A network socket is wired by squeezing two hinged levers, which drive a cap onto its contacts. You have the lower lever, which also carries the spring catch for both. All in mm from the middle of the front face, y rearward, z up.

- Hinge on y 14.7, z -8.55. Body seats: 2.5 bores at |x| 5.9 to 7.25, open downward by 1.85, joined by a groove 1.6 wide, its floor at z -7.85, with a nib to y 14.4. The body is 14.5 wide there. Its side stops, out to |x| 8.6, end at y 13.2, but from |z| 3.4 inward they slope back to y 15.3 at |z| 2.1.
- Cap: 14.2 wide, z ±8.2, back at y 23.3 when home, 2.2 further back at the start; collar 11.4 across to y 26.3. It pushes back with 160 N, half on each lever. The cable, up to 9 thick, runs out rearward through the collar on x 0, z 0.
- The upper lever meets yours at z 0. It offers two ledges, which lift with up to 25 N: tops z 5.9, |x| 6.75 to 7.5, y 30.8 to 32.3, with pockets above them in to |x| 5.
- A panel latch 11 wide passes down through your lever at y 16.7 to 18.

Release by pinching, under 5 N a side. Squeeze 80 N, V-0, 1,000,000 yearly.

Two jobs pull against each other here: a stiff lever for the 80 N, and a catch soft enough to pinch. PC-ABS V-0, injection moulded in one piece, does both if the catch is cut free of the shell.

The shell has a 1.2 roof and 1.1 side walls, with press blocks that meet the cap at y 23.3. Its 1.2 hinge rod bows past the nib, and knuckles flatted to 1.7 enter the seats only with the lever open.

Slits free the side walls at the rear, and each lug rises from there to z 8.7. That length keeps the release force near 3.7 N, an estimate to be tested. A gusset stiffens its root. The nose reaches |x| 7.4, so it snaps 0.65 over the ledge, with 0.15 of play above it and a chamfered lead-in. The head is 3 wide and well rounded for the finger.

A window 11.6 wide lets the panel latch through with 0.3 a side.

CAD program (FreeCAD, mm):

```python
"""Lower wing."""

from math import radians, sqrt, tan

import FreeCAD as App
import Part
from FreeCAD import Vector

DRAFT = 0.5
LEAN = tan(radians(DRAFT))
WALL, EDGE_R = 1.2, 0.3
PLAY, SNAP_PLAY = 0.1, 0.15  # between mouldings: a side, and behind a catch
HOUSING_L = 16.6
STOP_Z = 5.8
STOP_GAP_Z = 3.4
STOP_BACK = 13.2
BRIDGE_BACK = 15.3
BRIDGE_Z = 2.1
HINGE_Y, HINGE_Z, ROD_D, ROD_L, KNUCKLE_TOP = 14.7, 8.55, 1.2, 12, 0.9
KNUCKLE_D = 2.3
KNUCKLE_BOTTOM = 0.8
LUG_FLEX = 8
WING_X, WING_Z, WING_SIDE, WING_BACK, WING_CHAMFER = 8.6, 10, 1.1, 32.3, 1.9
WING_FRONT, WING_NOTCH, WING_INSIDE = STOP_BACK + 2 * PLAY, BRIDGE_BACK + 2 * PLAY, WING_X - WING_SIDE
SLOT_BACK, POCKET_X, POCKET_Y, SLIT_X = 17.7, 5, 29.5, 5.5
GRIP_Y, GRIP_PITCH, GRIP_L, GRIP_W, GRIP_H = 23.7, 2.1, 13.6, 0.7, 0.15
CRADLE_FOOT = 3
LENGTH = 38.5
LUG_X, LUG_Y, LUG_BACK, LUG_TOP, LUG_ROOT, LUG_KNEE, LUG_R = 5.6, 32.6, 34.4, 8.7, -4.1, 2.2, 1.4
STEM_X = 6.8
HEAD_Z = 5.4
LEDGE_Z = 5.9
NOSE_X, NOSE_Y, NOSE_T, NOSE_LEAD, GUSSET = (5.9, 7.4), 30.9, 2, 0.8, 1.8
BLOCK_X, BLOCK_T, BLOCK_TIP, CABLE_D, WINDOW_BACK = 5.9, 1.2, 0.5, 9, 19.3  # press blocks, thickest cable and latch window
BORE_R = CABLE_D / 2 + PLAY
TOWER_TOP = 22.1
TONGUE_Z = 9.3
LATCH_ROOT_W = 11
COLLAR_H = 3
CAP_BACK, COLLAR_R = TOWER_TOP + WALL, CABLE_D / 2 + WALL

ORIGIN, X_AXIS, Y_AXIS, Z_AXIS = Vector(0, 0, 0), Vector(1, 0, 0), Vector(0, 1, 0), Vector(0, 0, 1)


def prism(points, along):
    """The closed polygon through points, extruded by the vector along."""
    return Part.Face(Part.makePolygon(points + [points[0]])).extrude(along)


def block(x, y, z):
    """A box between the limits x, y and z, drafted so that it narrows from the first z to the second."""
    inset = LEAN * abs(z[1] - z[0])
    front = [(x[0], z[0]), (x[1], z[0]), (x[1] - inset, z[1]), (x[0] + inset, z[1])]
    side = [(y[0], z[0]), (y[1], z[0]), (y[1] - inset, z[1]), (y[0] + inset, z[1])]
    along_y = prism([Vector(u, y[0], w) for u, w in front], Y_AXIS * (y[1] - y[0]))
    along_x = prism([Vector(x[0], v, w) for v, w in side], X_AXIS * (x[1] - x[0]))
    return along_y.common(along_x)


def both_sides(shape):
    """The shape together with its mirror image across the YZ plane."""
    return shape.fuse(shape.mirror(ORIGIN, X_AXIS))


def edges_at(shape, *centres):
    """The edges of shape that have their middle at one of the centres."""
    return [e for e in shape.Edges if any(e.CenterOfMass.distanceToPoint(c) < 0.001 for c in centres)]


def wing_room():
    """The hollow of a wing, with the slot at its hinge and two slits that free the side walls from the back."""
    roof, back, corner = WING_Z - WALL, WING_BACK - WALL, WING_CHAMFER - WALL / 2
    slits = both_sides(block((SLIT_X, WING_X), (POCKET_Y, LUG_Y + PLAY), (0, WING_Z)))
    profile = [
        (STOP_BACK, 0), (STOP_BACK, WING_Z), (SLOT_BACK, WING_Z), (SLOT_BACK, TONGUE_Z + 2 * PLAY), (SLOT_BACK + WALL, roof),
        (back - corner, roof), (back, roof - corner), (back + PLAY, 0),
    ]
    room = prism([Vector(-WING_INSIDE, y, z) for y, z in profile], X_AXIS * (2 * WING_INSIDE))
    return room.fuse(slits).common(block((-WING_INSIDE, WING_INSIDE), (0, LENGTH), (0, WING_Z)))


def wing_shell(corner):
    """The wing without its lugs, drawn upside down; corner is the radius of the side walls at the hinge."""
    profile = [
        (WING_NOTCH, 0), (WING_NOTCH, BRIDGE_Z + PLAY), (WING_FRONT, STOP_GAP_Z + PLAY), (WING_FRONT + 2 * PLAY, WING_Z),
        (WING_BACK - WING_CHAMFER, WING_Z), (WING_BACK, WING_Z - WING_CHAMFER), (WING_BACK + PLAY, 0),
    ]
    wing = prism([Vector(-WING_X, y, z) for y, z in profile], X_AXIS * (2 * WING_X))
    wing = wing.makeFillet(corner, edges_at(wing, Vector(0, WING_FRONT + 2 * PLAY, WING_Z)))
    wing = wing.common(block((-WING_X, WING_X), (0, LENGTH), (0, WING_Z + 1)))
    rims = [
        e for e in wing.Edges
        if abs(e.CenterOfMass.x) > WING_INSIDE and e.CenterOfMass.z > STOP_Z and e.CenterOfMass.y < POCKET_Y
    ]
    wing = wing.makeFillet(EDGE_R, rims).cut(wing_room())

    # Hinge rod between two flatted knuckles
    rod = Part.makeCylinder(ROD_D / 2, ROD_L, Vector(-ROD_L / 2, HINGE_Y, HINGE_Z), X_AXIS)
    flats = Part.makeBox(
        WING_INSIDE - ROD_L / 2, 2 * KNUCKLE_D, KNUCKLE_TOP + KNUCKLE_BOTTOM,
        Vector(ROD_L / 2, HINGE_Y - KNUCKLE_D, HINGE_Z - KNUCKLE_BOTTOM),
    )
    knuckle = Part.makeCylinder(
        KNUCKLE_D / 2, WING_INSIDE - ROD_L / 2, Vector(ROD_L / 2, HINGE_Y, HINGE_Z), X_AXIS
    ).common(flats)
    wing = wing.fuse(rod).fuse(both_sides(knuckle))

    # Grip ribs
    grip_x, grip_r = (GRIP_L - GRIP_W) / 2, GRIP_W / 2
    profile = [
        (GRIP_Y - grip_r, WING_Z), (GRIP_Y + grip_r, WING_Z),
        (GRIP_Y + grip_r - GRIP_H, WING_Z + GRIP_H), (GRIP_Y - grip_r + GRIP_H, WING_Z + GRIP_H),
    ]
    grip = prism([Vector(-grip_x, y, z) for y, z in profile], X_AXIS * (2 * grip_x))
    profile = [
        (GRIP_Y, WING_Z), (GRIP_Y - grip_r, WING_Z), (GRIP_Y - grip_r + GRIP_H, WING_Z + GRIP_H),
        (GRIP_Y, WING_Z + GRIP_H), (GRIP_Y, WING_Z),
    ]
    half = Part.Face(Part.makePolygon([Vector(grip_x, y, z) for y, z in profile]))
    grip_end = half.revolve(Vector(grip_x, GRIP_Y, WING_Z), Z_AXIS, 180)
    grip = grip.fuse(both_sides(grip_end))
    for i in (-1, 0, 1):
        wing = wing.fuse(grip.translated(Vector(0, i * GRIP_PITCH, 0)))

    # Ribs that hold the side walls square and meet the other wing's on the seam
    ribs = block((BORE_R, WING_INSIDE + EDGE_R), (POCKET_Y - WALL, POCKET_Y), (WING_Z - WALL, 0))
    wing = wing.fuse(both_sides(ribs))

    # Press blocks, and between them a bar that bears on the cap
    press, bar = (CAP_BACK, CAP_BACK + BLOCK_T), COLLAR_R + 2 * PLAY
    blocks = block((BLOCK_X, WING_INSIDE + EDGE_R), press, (WING_Z - WALL, BLOCK_TIP))
    wing = wing.fuse(both_sides(blocks))
    wing = wing.fuse(block((-WING_INSIDE, WING_INSIDE), press, (WING_Z - WALL, bar)))

    # Webs that back the bar
    profile = [
        (WING_BACK - 1, CRADLE_FOOT), (WING_BACK - 1, WING_Z - WALL), (POCKET_Y, WING_Z - 1), (press[1] - PLAY, WING_Z - 1),
        (press[1] - PLAY, bar), (CAP_BACK + COLLAR_H, bar), (POCKET_Y - WALL, CRADLE_FOOT),
    ]
    web = prism([Vector(POCKET_X - WALL, y, z) for y, z in profile], X_AXIS * WALL)
    web = web.common(block((POCKET_X - WALL, POCKET_X - PLAY / 2), (0, LENGTH), (WING_Z, 0)))
    cable_way = Part.makeCylinder(BORE_R, LENGTH - POCKET_Y, Vector(0, POCKET_Y, 0), Y_AXIS)
    return wing.fuse(both_sides(web)).cut(cable_way).removeSplitter()


# A springy stem in line with the side wall, and a head to pinch, well rounded in front
lean = LEAN * LUG_TOP
profile = [
    (STEM_X, LUG_ROOT), (STEM_X - PLAY, HEAD_Z), (LUG_X, HEAD_Z), (LUG_X, LUG_TOP), (WING_X - lean, LUG_TOP),
    (WING_X, 0), (WING_X + LEAN * LUG_ROOT, LUG_ROOT),
]
end = prism([Vector(x, 0, z) for x, z in profile], Y_AXIS * LENGTH)
end = end.makeFillet(
    LUG_R, edges_at(end, Vector(LUG_X, LENGTH / 2, LUG_TOP), Vector(WING_X - lean, LENGTH / 2, LUG_TOP))
)
profile = [
    (LUG_Y - LUG_KNEE, LUG_ROOT), (LUG_Y - LUG_KNEE, 0), (LUG_Y, LUG_KNEE), (LUG_Y + lean, LUG_TOP + PLAY),
    (LUG_BACK - lean, LUG_TOP + PLAY), (LUG_BACK, 0), (WING_BACK, LUG_ROOT),
]
lug = prism([Vector(0, y, z) for y, z in profile], X_AXIS * WING_X)
lug = lug.makeFillet(1, edges_at(lug, Vector(WING_X / 2, LUG_Y + lean, LUG_TOP + PLAY)))
lug = lug.common(end).cut(block((0, WING_INSIDE + PLAY / 2), (POCKET_Y, LUG_Y + PLAY), (LUG_ROOT, LUG_KNEE)))

# Nose that snaps 0.65 over the upper wing's ledge, lets go under 3.7 N and stops on the pocket's wall 0.3 further
nose_z = LEDGE_Z + SNAP_PLAY
profile = [(NOSE_X[0], 0), (NOSE_X[1], 0), (NOSE_X[1], NOSE_T), (NOSE_X[0] + NOSE_T * tan(radians(LUG_FLEX)), NOSE_T)]
nose = prism([Vector(x, NOSE_Y, nose_z + z) for x, z in profile], Y_AXIS * (LUG_Y + LUG_R / 2 - NOSE_Y))
nose = nose.makeChamfer(NOSE_LEAD, edges_at(nose, Vector(NOSE_X[1], NOSE_Y, nose_z + NOSE_T / 2)))

# Gusset that stiffens the lug's root, leaning into the corner for draft
x, y, leg = WING_INSIDE + EDGE_R, POCKET_Y - EDGE_R, GUSSET + 2 * EDGE_R
gusset_z = WING_CHAMFER - WING_Z
shift = LEAN * -gusset_z / sqrt(2)
gusset = prism(
    [Vector(x, y, gusset_z), Vector(x, y + leg, gusset_z), Vector(x - leg, y, gusset_z)],
    Vector(shift, -shift, -gusset_z),
)

# Window for the panel latch
window_w = LATCH_ROOT_W + 0.6
window = Part.makeBox(window_w, WINDOW_BACK - HOUSING_L, WING_Z - HINGE_Z, Vector(-window_w / 2, HOUSING_L, -WING_Z))

lugs = both_sides(lug.fuse(nose).fuse(gusset))
result = wing_shell(1.3).mirror(ORIGIN, Z_AXIS).fuse(lugs).cut(window).removeSplitter()
Part.show(result)
```
